- Turns one claw of a sack gripper through 44° and back, about 400 times an hour. Two per gripper, 400 a year.
- Datum: the shaft's middle, z = 0.
- Plain bushes: 20 mm bore, 10 long, centred at z = ±36.5.
- Drive levers: two hubs, 20 mm bore, from z = ±5 to ±25.
- Swing arms: two hubs, 20 mm bore, from z = ±142 to ±162.
- All four hubs are slit and clamp on the shaft. Each passes up to 45 N m and has a keyway for a 6 x 6 key, as the claw must stay in line if a clamp slips.
- Each swing arm also pulls sideways with 250 N.
- A washer on an M8 screw keeps each outer hub on.
- Levers, then bushes, slide on from the ends. Dust, no lubrication.

Every neighbour has a 20 mm bore and slides on from an end, so the shaft is plain all along, with no shoulders. It is C45 bright bar, ground centreless to 19.95 mm, 324.4 mm long and zinc-plated.

At the bush the swing arm bends it with 250 N x 0.116 m = 29 N m, or 37 MPa. The 45 N m adds 29 MPa of shear. Together that is about 62 MPa, so C45 needs no hardening for strength.

The clamps carry the torque and the keys back them up. One keyway for a 50 mm key in the middle serves both levers, and one for a 25 mm key lies under each swing arm. All three are milled in line, which sets the arms to the same angle. None reaches a bush, so the running surfaces stay whole.

The ends are tapped M8, 17 mm deep. They stand 0.2 mm proud of the outer hubs, so the washers seat on the shaft and only keep the hubs from coming off.

CAD program (CadQuery, mm):

```python
"""Claw shaft."""

import cadquery as cq

PITCH = {3: 0.5, 4: 0.7, 5: 0.8, 6: 1.0, 8: 1.25, 10: 1.5, 12: 1.75, 14: 2.0, 16: 2.0}
PLAY = 0.05  # a spigot is this much under its bore

CLAW_BUSH = (20, 23, 10)
CLAW_SHAFT_D, CLAW_HUB_T, SWING_Y = CLAW_BUSH[0], 20, 142
CLAW_SHAFT_HALF, CLAW_JOURNAL_D = SWING_Y + CLAW_HUB_T + 0.2, CLAW_SHAFT_D - PLAY  # the end washers seat on the shaft, and are only keepers
CLAW_SHAFT_SCREW = (8, 17)
CLAW_KEY, LEVER_KEY = (6, 6, 25), (6, 6, 50)
CLAW_KEYS = [(-SWING_Y - 6, CLAW_KEY), (0, LEVER_KEY), (SWING_Y + 6, CLAW_KEY)]


def tap_drill(d):
    return round(d - PITCH[d] + 0.01, 1)


def drill_depth(d, depth):
    """A blind thread's core hole goes three pitches deeper."""
    return depth + 3 * PITCH[d]


def key_seat(shaft, key):
    """From the shaft's axis to the floor of its keyway."""
    return shaft / 2 - {5: 3, 6: 3.5, 8: 4}[key[0]]


def parallel_key(shaft, key, z):
    width, height, length = key
    seat = cq.Plane(origin=(key_seat(shaft, key), 0, z), xDir=(0, 0, 1), normal=(1, 0, 0))
    return cq.Workplane(seat).slot2D(length, width).extrude(height)


d, depth = CLAW_SHAFT_SCREW
shaft = (
    cq.Workplane("XY")
    .circle(CLAW_JOURNAL_D / 2)
    .extrude(CLAW_SHAFT_HALF, both=True)
    .faces("|Z")
    .edges()
    .chamfer(0.8)
)
for end in (">Z", "<Z"):
    shaft = shaft.faces(end).workplane().cboreHole(tap_drill(d), d, depth, drill_depth(d, depth))
for z, key in CLAW_KEYS:
    shaft = shaft.cut(parallel_key(CLAW_SHAFT_D, key, z))

result = shaft
```
